- Protects a gearmotor's machined output spigot and its shaft seal from paint and knocks until the unit is installed.
- Spigot: 65 mm diameter, standing 7.5 mm above the mounting face, with a 0.5 mm chamfer.
- Seal: 55 mm outside, just inside the spigot's end face.
- Shaft: 30 mm diameter where it leaves the spigot, then 25 mm, with an 8 mm wide key whose top stands 15.5 mm from the axis.
- Five plug heads, 13.8 mm across, stand in front of the mounting face on an 85 mm circle, leaving 71.2 mm clear between them.
- Between the plugs, the mounting face is only a narrow ring round the spigot, 67.3 mm outside.
- Goes on and comes off by hand, without tools, and must not mark the spigot.
- 4,000 a year.

A part that is thrown away after one journey must be cheap and softer than the spigot it touches, so it is moulded in LDPE. It is a shallow cup with a 1.5 mm wall, 69.5 mm outside to pass between the plug heads. Its skirt is 7.5 mm deep and reaches the level of the mounting face, along the whole spigot.

A larger outside would not do. At 71 mm it would have 0.1 mm a side to the plug heads, and a change of 0.5% in shrinkage alone would move the diameter by 0.36 mm. Between the plugs the rim, then 68 mm inside, would also miss the 67.3 mm face and leave a gap of about 0.3 mm for paint. At 69.5 mm the rim is 66.5 mm inside, stands on the face by 0.4 mm all round and clears the plug heads by 0.85 mm.

The end has a 31 mm hole, which clears the 30 mm shaft by 0.5 mm all round. A 36 mm hole would clear it by 3 mm and still cover most of the seal. But the ring left open would lie right at the seal's lip, where paint does the most harm. The shaft end and its key together fit in a 28.6 mm circle, so the guard still passes over them.

A plain bore would be loose or tight with every change in shrinkage. The skirt is instead wider than the spigot, about 66.5 mm inside, and twelve thin ribs do the gripping. They bite about 0.2 mm near the spigot's end and run out after 6 mm, so the guard starts easily and a pull frees it. The skirt widens slightly toward the rim, where the mould parts.

The model, in CadQuery:

```python
"""Spigot guard. The ring that keeps paint and knocks off spigot and seal; Z runs from the spigot's face."""

import cadquery as cq

SPIGOT_D, SPIGOT_FACE, OUTPUT_FACE = 65, -152.5, -145


def oblong(x0, x1, width, radius):
    return cq.Sketch().rect(x1 - x0, width).vertices().fillet(radius).moved(cq.Location(cq.Vector((x0 + x1) / 2, 0, 0)))


CRUSH = 0.25  # the ribs' bite, on the radius; a pull by hand frees the guard


def crush_rib(r, root, length):
    """A thin rib from a wall at radius root; it bites inside radius r at z = 0 and has run out after length."""
    foot = oblong(r - CRUSH, root, 0.9, 0.15)
    tip = oblong(r + 0.05, root, 0.6, 0.15)
    return cq.Workplane("XY").placeSketch(foot, tip.moved(cq.Location(cq.Vector(0, 0, length)))).loft(ruled=True)


GUARD_D, GUARD_WALL, GUARD_BORE = 69.5, 1.5, 31  # the rim stands on the mounting face, clear of the plug heads; the hole just clears the 30 mm shaft

r, rim = GUARD_D / 2, OUTPUT_FACE - SPIGOT_FACE
guard = (
    cq.Workplane("XZ")
    .polyline([
        (GUARD_BORE / 2, 0), (GUARD_BORE / 2, -GUARD_WALL), (r - 0.15, -GUARD_WALL), (r, rim), (r - GUARD_WALL, rim), (r - GUARD_WALL - 0.15, 0),
    ])
    .close()
    .revolve(360, (0, 0), (0, 1))
    .faces("<Z").edges(cq.selectors.RadiusNthSelector(-1)).fillet(1)
)

rib = crush_rib(SPIGOT_D / 2, r - GUARD_WALL / 2, 6)
for angle in range(15, 360, 30):
    guard = guard.union(rib.rotate((0, 0, 0), (0, 0, 1), angle))

result = guard
```
